- Job: hold two levels of a field robot's tube frame apart at one corner, and tie them together.
- Datum: the flat top of the lower frame clamp. The upper clamp's flat underside lies 92 mm above it, parallel.
- Each clamp face has an 11 mm hole on the common axis. An M8 screw comes through each and reaches 20.4 mm beyond the face.
- The clamp ends 25 mm from this axis, so the part must stay within 50 mm diameter.
- Load: 2500 N along the axis, either way, from a jolt at the wheel; 1500 N sideways between the two faces from braking.
- Outdoors, in rain and mud.
- 12 a year.

The column is a spacer that must also take a screw at each end, so I turn it from 6061-T6 bar with both faces square to the axis. Its length is the 92 mm between the clamps.

Each end is tapped M8, 25 mm deep. The screw fills 20.4 mm of that, about 2.5 diameters, which suits aluminium, and it can't bottom. The two core holes leave 34 mm solid in the middle.

I choose 45 mm diameter. Between the 11 mm hole and the broken edge that leaves 1425 mm² of contact, so an assumed preload of 15 kN, from A2-80 screws, presses at only 10.5 MPa. Braking bends the clamped column with 1500 × 46 = 69 N m, or 7.7 MPa. A jolt that pulls with 2500 N at the same moment leaves 12,500 N of the preload, which just keeps the faces closed, up to 12,500 × (44² + 11²)/(8 × 44) = 73 N m. A 38 mm column would do for braking alone, up to 75 N m, but with the jolt it would hold only to 63 N m, and the faces would open at one edge. The end edges are broken by 0.5 mm.

CAD program (build123d, mm):

```python
"""Column."""

import math
from build123d import *

LOW_Z, HIGH_Z = 578, 728
CLAMP_H = 58
COLUMN_THREAD = 25
COLUMN_D, COLUMN_H = 45, HIGH_Z - LOW_Z - CLAMP_H
PITCH = {3: 0.5, 4: 0.7, 5: 0.8, 6: 1, 8: 1.25, 10: 1.5, 12: 1.75}
X, Y, Z = Vector(1, 0, 0), Vector(0, 1, 0), Vector(0, 0, 1)
CUT = Mode.SUBTRACT


def on(point, way=Z, x_dir=None):
    """A place at a point, with its z along way."""
    way = Vector(way).normalized()
    return Location(Plane(point, x_dir=x_dir or (Y if abs(way.X) > 0.9 else X), z_dir=way))


def outline(points, plane=Plane.XY):
    """A face through points (x, y), or (x, y, r) where the corner is rounded."""
    ends = []
    for before, here, after in zip([points[-1], *points], points, [*points[1:], points[0]]):
        at, r = Vector(*here[:2]), here[2] if len(here) > 2 else 0
        back, ahead = (Vector(*before[:2]) - at).normalized(), (Vector(*after[:2]) - at).normalized()
        half = math.radians(back.get_angle(ahead)) / 2
        middle = at + (back + ahead).normalized() * (r / math.sin(half) - r) if r else None
        ends.append((at + back * r / math.tan(half), middle, at + ahead * r / math.tan(half)))
    edges = []
    for (start, middle, end), following in zip(ends, [*ends[1:], ends[0]]):
        if middle is not None:
            edges.append(Edge.make_three_point_arc(start, middle, end))
        if (following[0] - end).length > 1e-6:
            edges.append(Edge.make_line(end, following[0]))
    face = Face(Wire(edges))
    return plane * (face if face.normal_at().Z > 0 else -face)


def section(points):
    """The half section (radius, z) of a round piece."""
    return outline(points, Plane.XZ)


def drill(places, d, depth):
    with Locations(*places):
        Cylinder(d / 2, depth, align=(Align.CENTER, Align.CENTER, Align.MAX), mode=CUT)


def tap(places, d, depth):
    """Blind tapped holes; the core hole runs three pitches further."""
    drill(places, d, depth)
    drill(places, round(d - PITCH[d] + 0.001, 1), depth + 3 * PITCH[d])


def ring(bore, d, z0, z1, chamfer_=0):
    """The half section of a ring, with its outer edges broken."""
    c, r = chamfer_, d / 2
    rim = [(r - c, z0), (r, z0 + c), (r, z1 - c), (r - c, z1)] if c else [(r, z0), (r, z1)]
    return section([(bore / 2, z0), *rim, (bore / 2, z1)])


with BuildPart() as column:
    revolve(ring(0, COLUMN_D, 0, COLUMN_H, 0.5), Axis.Z)
    tap([Pos(0, 0, COLUMN_H), on((0, 0, 0), -Z)], 8, COLUMN_THREAD)

result = column.part
```
